This is the battery cover of a toy's hand remote, in the flat back on which the remote lies. Lengths are from the plain end of its opening, heights from the back's surface.

- Opening: 22.6 mm wide and 54.8 long, then a notch 7.4 mm wide to 62.3. The shell there is 1.5 mm thick.
- Inside the plain end, 3.3 mm are free before the battery bay's wall.
- The thickest cells' undersides are 1.75 mm up.
- Screw post: at 58.6 mm, its face 3.4 mm up, cored for a 2.3 mm tapping screw.
- The screw's head is 1.9 mm high and Ø4.4. Below it the shank is waisted to Ø1.6 for 2.2 mm.
- Toy rules: it opens only with a tool, and the screw stays with the cover.
- Nothing may stand proud of the back.
- 100,000 a year.

One screw is enough if the other end hooks in. At the plain end a tongue 8 mm wide reaches 1.3 mm past the cover's edge and lies behind the shell, so the cover is tilted in and swung shut.

The plate is white ABS, 1.5 mm thick: flush with the shell, and at least 0.25 mm clear of the cells. It has 0.1 mm of play all round in the opening.

At the notch a Ø6.9 boss rises 3.4 mm to meet the post, so tightening the screw doesn't bend the plate. A Ø4.8 well sinks the head 0.2 mm below the surface. The web under the head is 1.3 mm thick and has a Ø1.9 hole. The 2.3 mm thread is driven through it once; after that the waist turns freely in the hole and the thread can't drop back out.

It is injection moulded, with the gate on the tongue's tip, which is hidden and touches nothing.

CAD program (build123d, mm):

```python
"""Remote door. y starts at the remote's base, 5.4 mm before the plain end of the opening; z is the height from the back's surface, into the remote."""

import math
from functools import cache
from build123d import *

THIN = 1.5
WELL_D = 4.9
CAPTIVE_HOLE = 1.9
SMALL_BAY = 11.2
SMALL_BAY_Y = (10, 58.9)
SMALL_DOOR_Y = 5.5
SMALL_DOOR_SCREW = (0, 64, 3.4)
CUT = Mode.SUBTRACT
PLAN = Plane.XY


def rod(a, b, d, taper=0.0):
    """A round from a to b, d across at a and opening toward b by taper degrees."""
    a, run = Vector(a), Vector(b) - Vector(a)
    if not taper:
        return Solid.make_cylinder(d / 2, run.length, Plane(a, z_dir=run))
    return Solid.make_cone(d / 2, d / 2 + run.length * math.tan(math.radians(taper)), run.length, Plane(a, z_dir=run))


def outline(*points, r=0.0, both=False, smooth=False):
    """A face through points, with corners of radius r; both: the points are its right half; smooth: on a spline."""
    with BuildSketch(mode=Mode.PRIVATE) as shape:
        with BuildLine():
            if smooth and both:
                mirror(Spline(*points, tangents=((1, 0), (-1, 0)), tangent_scalars=(1, 1)), Plane.YZ)
            elif smooth:
                Spline(*points, periodic=True)
            else:
                Polyline(*points, *((-u, v) for u, v in reversed(points) if both and u), close=True)
        make_face()
        if r:
            fillet(shape.vertices(), r)
    return shape.sketch.face()


def oblong(u0, u1, v0, v1, r=0.0):
    return outline((u0, v0), (u1, v0), (u1, v1), (u0, v1), r=r)


def prism(plane, face, start, end, taper=0.0):
    """The face, drawn on plane, extruded from start to end; it narrows toward end by taper degrees, or widens if that is negative."""
    solid = Solid.extrude(face, (0, 0, end - start))
    if taper:
        solid = solid.draft(solid.faces().sort_by(Axis.Z)[1:-1], Plane((0, 0, 0), z_dir=(0, 0, end - start)), taper)
    return solid.moved(plane.offset(start).location)


def small_door_outline(grow=0.0):
    return outline((SMALL_BAY + grow, SMALL_DOOR_Y - grow), (SMALL_BAY + grow, SMALL_BAY_Y[1] + 1.2 + grow), (3.6 + grow, SMALL_BAY_Y[1] + 1.2 + grow), (3.6 + grow, SMALL_DOOR_SCREW[1] + 3.6 + grow), both=True, r=1)


@cache
def make_remote_door():
    _, y, z = SMALL_DOOR_SCREW
    with BuildPart() as door:
        add(prism(PLAN, small_door_outline(), 0, THIN))
        add(prism(PLAN, oblong(-4, 4, SMALL_DOOR_Y, SMALL_DOOR_Y + 1.7), 1, THIN + 1.2))
        add(prism(PLAN, oblong(-4, 4, SMALL_DOOR_Y - 1.3, SMALL_DOOR_Y + 1), THIN + 0.1, THIN + 1.2))  # the tongue
        add(rod((0, y, 1), (0, y, z), 6.9, -1))
        add(rod((0, y, z - 1.3), (0, y, -1), WELL_D - 0.1, 1).fuse(rod((0, y, 0), (0, y, 5), CAPTIVE_HOLE)), mode=CUT)
    return door.part


result = make_remote_door()
```
